Give a steel valve lever a comfortable, slip-resistant handle that can't come off. The lever is zinc-plated strip, 2.66 mm thick and 16 mm wide. From its hub, on the stem's axis, it runs level to about 13 mm, climbs at 45 degrees, and is level again from 36 mm, with its underside 16.5 mm above the hub's. The upper bend has a 10 mm inside radius. The end is a half circle, 101.5 mm from the stem.

Hands, often gloved and wet, push sideways with about 70 N near the end. Keep the whole handle within 115 mm of the stem, at most 27 mm above the hub's underside, and at least 10.3 mm above it over the level part. The hub must stay bare for a 13 mm washer. 200,000 a year.

Soft PVC moulded straight onto the plated lever needs no glue or fixing. It wraps the upper bend and the round end, so it can't slide off either way.

It begins 27.5 mm from the stem, on the slope and well clear of the washer. The wall is 1.25 mm on the faces and 1.5 mm on the edges, where the hand pushes. That makes a handle 19 mm wide and about 5.2 mm thick. Steel lies close behind the PVC, so 70 N hardly dents it. The long edges are rounded by 2.3 mm for the fingers, and the lip at the start by 0.6 mm.

The mould parts along the middle of the strip. The long handle would sag or shift under the incoming plastic, so three rests hold it from below. They leave 2.5 mm holes in the underside, 48, 69 and 90 mm from the stem.

The model, in CadQuery:

```python
"""Grip."""

from math import cos, radians, sin, tan
import cadquery as cq

LEVER_T, LEVER_W = 2.66, 16
LEVER_REACH = 101.5
CRANK_X, CRANK_RISE, CRANK_ANGLE = -14.5, 16.5, 45
KNEE_X = CRANK_X - CRANK_RISE / tan(radians(CRANK_ANGLE))
FOOT_R = 3
KNEE_R = 10
COAT, COAT_EDGE = 1.25, 1.5
GRIP_X, GRIP_R, GRIP_LIP_R = -27.5, 2.3, 0.6
REST_D, REST_XS = 2.5, (-48, -69, -90)  # the mould's rests for the lever leave holes under the grip


def crank():
    """The middle line of the lever's strip, from its heel to the centre of its round tip."""
    low, high = LEVER_T / 2, LEVER_T / 2 + CRANK_RISE
    angle = radians(CRANK_ANGLE)
    # from each corner to the ends of its bend
    foot = (FOOT_R + low) * tan(angle / 2)
    knee = (KNEE_R + low) * tan(angle / 2)
    return (
        cq.Workplane("XZ")
        .moveTo(LEVER_W / 2, low)
        .lineTo(CRANK_X + foot, low)
        .tangentArcPoint((CRANK_X - foot * cos(angle), low + foot * sin(angle)), relative=False)
        .lineTo(KNEE_X + knee * cos(angle), high - knee * sin(angle))
        .tangentArcPoint((KNEE_X - knee, high), relative=False)
        .lineTo(LEVER_W / 2 - LEVER_REACH, high)
        .wire()
        .val()
    )


def arm(face=0, edge=0):
    """The cranked strip, thickened on each face and edge."""
    strip = (
        cq.Workplane("YZ", origin=(LEVER_W / 2, 0, LEVER_T / 2))
        .rect(LEVER_W + 2 * edge, LEVER_T + 2 * face)
        .sweep(crank())
    )
    tip = cq.Workplane(
        "XY", origin=(LEVER_W / 2 - LEVER_REACH, 0, LEVER_T / 2 + CRANK_RISE)
    ).cylinder(LEVER_T + 2 * face, LEVER_W / 2 + edge)
    return strip.union(tip)


def grip_form():
    """The grip's outside."""
    beyond = (
        cq.Workplane("YZ", origin=(GRIP_X, 0, 0))
        .rect(LEVER_REACH, LEVER_REACH)
        .extrude(LEVER_REACH)
    )
    return (
        arm(COAT, COAT_EDGE)
        .edges()
        .filter(lambda e: e.BoundingBox().xlen > 1)  # lengthwise
        .fillet(GRIP_R)
        .cut(beyond)
        .faces(">X")
        .edges()
        .fillet(GRIP_LIP_R)
    )


rests = (
    cq.Workplane("XY", origin=(0, 0, CRANK_RISE))
    .pushPoints([(x, 0) for x in REST_XS])
    .circle(REST_D / 2)
    .extrude(-COAT)
)

result = grip_form().cut(arm()).cut(rests)
```
